The plastic tail cone of a glider is held by one fastener at its tip, which also finishes the vehicle's outline. This part is that fastener. Stations run aft from the cone's end.

- Mast: aluminium, with an M18 × 1.5 thread from below the cone's end to 15.
- Cone: HDPE, ends flat, 30 mm across, with a 22.7 mm hole. It must be pressed forward evenly and without being crushed.
- Antenna: screwed into the mast's end before this part is fitted. Its foot is 16 mm across and its rod 700 mm long, so this part has to slide on over both.
- It is tightened and undone on deck with a common spanner.
- It should continue the cone's line down toward the antenna and not stand beyond station 15.
- Seawater, up to 60 days at a time.
- 40 a year.

The antenna is already in place, so the nut must be open right through. An M18 × 1.5 thread has a core of about 16.4 mm and just passes the 16 mm foot.

At the front it is 30 mm across, the same as the cone's end. It bears on the plastic from there in to the 22.7 mm hole, about 300 mm². That is too little for a full pull on the spanner: 25 N m / (0.2 × 18 mm) is about 7 kN, or 23 MPa, near the yield of HDPE. So the nut is tightened to 5 N m only, which is 50 N on a spanner held 100 mm from the axis. That presses with 1.4 kN, or 4.6 MPa, which the cone bears. From there it tapers to 23 mm over its length of 14.5 mm. That carries on from the cone without a step, but at 14° to the axis where the cone comes in at 29°; at the cone's own angle it would run into the thread within 11 mm. As drawn it leaves 2.5 mm outside the thread.

Two flats, 24 mm apart, begin 3 mm behind the front face, so the full round rim that presses the cone stays whole.

It is turned from 6061 bar in one setting with its thread, then tumbled and anodised dark grey. Aluminium matches the mast it screws onto, so the two don't form a corrosion pair. But aluminium threads gall on each other and salt can lock them, so the thread is greased each time the nut goes on. A greased nut can also work loose, since HDPE creeps under it and shrinks more than the mast in cold water, so that the press fades. As drawn nothing locks it, and the cone has no other fastener. It needs a nylon M3 × 3 set screw in the middle of one flat, flush with it, which drags on the mast's thread and still lets a spanner turn the nut.

The model, in FreeCAD:

```python
"""Tail nut. M18 x 1.5; it presses the tail cone forward. Z runs aft from the cone's end."""

import FreeCAD as App
import Part
from FreeCAD import Vector

FAIRING_END = (1985, 15)
LENGTH = 2000

TAIL_NUT_L, TAIL_NUT_AF, TAIL_FLATS_AT = LENGTH - FAIRING_END[0], 24, 3

ring = Part.makeCone(FAIRING_END[1], 11.5, TAIL_NUT_L - 0.5)
ring = ring.cut(Part.makeCylinder(9, TAIL_NUT_L - 0.5))
for x in (TAIL_NUT_AF / 2, -TAIL_NUT_AF / 2 - 4):
    ring = ring.cut(Part.makeBox(4, 30, TAIL_NUT_L, Vector(x, -15, TAIL_FLATS_AT)))

result = ring.removeSplitter()
Part.show(result)
```
